A driven wheel has to be joined to its half shaft; there are two on a robot, so 60 a year. With the shaft's shoulder as datum, the shaft is 25 mm in diameter and 49 mm long, with an M10 thread in its end. Its 8 mm wide key runs from 5 to 45 mm and reaches 15.5 mm from the axis. The wheel's 12 mm thick disc seats at 40 mm; it has a 56 mm centre hole and four M8 clearance holes on a 74 mm circle, within a flat pad 100 mm across. The brake can put 128 N·m through the joint, in either direction, and a bump loads the wheel with 1.1 kN at 33 mm. Rain and road salt reach it.

The key decides the material. At the shaft's surface 128 N·m is 10.2 kN, carried on about 3 × 40 = 120 mm² of keyway side, or 85 MPa, reversing at every stop. C45 takes that without the slot wearing loose, where aluminium would be more likely to fret.

The hub is 50 mm long, 1 mm more than the shaft, so a washer under the end screw pulls on the hub and not on the shaft. A 58 mm body leaves 13.2 mm of steel behind the keyway.

The flange is 96 mm across, inside the wheel's pad, and 14 mm thick, which gives the M8 screws 13 mm or so of thread. A 55.9 mm spigot centres the wheel. Everything is turned about one axis, then the flange is tapped, the keyway broached and the piece plated with 8 µm of zinc-nickel and passivated. Blackening wouldn't keep road salt off C45, and the hub would rust to the wheel and the shaft. The bore and keyway are plugged during plating to keep their fit, and greased at assembly. The coat takes about 0.03 mm off the pitch diameter of the M8 threads, so they are tapped to 6G, which is wider by about as much. On the spigot it takes up only 0.016 of the 0.1 mm of play in the wheel.

The part in FreeCAD (millimetres):

```python
"""Rear hub."""

import math
import FreeCAD as App
import Part
from FreeCAD import Vector

HUB_LENGTH = 50
HUB_FLANGE = (26, 40)
HUB_D = 58
HUB_FLANGE_D = 96
HUB_PILOT_D = 56
WHEEL_PCD = 74
HALF_SHAFT_D, HALF_SHAFT_KEY = 25, (8, 15.8)  # DIN 6885 keyway: width, depth from the axis


def ring_of(count, pcd, start=45):
    return [(pcd / 2 * math.cos(a), pcd / 2 * math.sin(a)) for a in (math.radians(start + 360 * k / count) for k in range(count))]


def drill(part, z, points, d, depth):
    """Holes from height z downward."""
    return part.cut([Part.makeCylinder(d / 2, depth, Vector(x, y, z - depth)) for x, y in points])


def keyway(part, key, length):
    return part.cut(Part.makeBox(key[1], key[0], length, Vector(0, -key[0] / 2, 0)))


def turned(profile):
    """A round piece about Z from its half section of (diameter, z)."""
    points = [Vector(d / 2, 0, z) for d, z in profile]
    face = Part.Face(Part.makePolygon(points + points[:1]))
    return face.revolve(Vector(0, 0, 0), Vector(0, 0, 1), 360)


HUB_OUTSIDE = [(HUB_D - 1, 0), (HUB_D, 0.5), (HUB_D, HUB_FLANGE[0]), (HUB_FLANGE_D, HUB_FLANGE[0]), (HUB_FLANGE_D, HUB_FLANGE[1] - 0.5), (HUB_FLANGE_D - 1, HUB_FLANGE[1]),
               (HUB_PILOT_D - 0.1, HUB_FLANGE[1]), (HUB_PILOT_D - 0.1, HUB_LENGTH - 0.5), (HUB_PILOT_D - 1.1, HUB_LENGTH)]
REAR_HUB_BORE = [(HALF_SHAFT_D + 1, HUB_LENGTH), (HALF_SHAFT_D, HUB_LENGTH - 0.5), (HALF_SHAFT_D, 0.5), (HALF_SHAFT_D + 1, 0)]

# Plated with 0.008 of zinc-nickel, bore and keyway plugged; the M8 threads are tapped to 6G to leave room for it
hub = turned(HUB_OUTSIDE + REAR_HUB_BORE)
hub = drill(hub, HUB_FLANGE[1], ring_of(4, WHEEL_PCD), 8, HUB_FLANGE[1] - HUB_FLANGE[0])
hub = keyway(hub, HALF_SHAFT_KEY, HUB_LENGTH)

result = hub.removeSplitter()
Part.show(result)
```
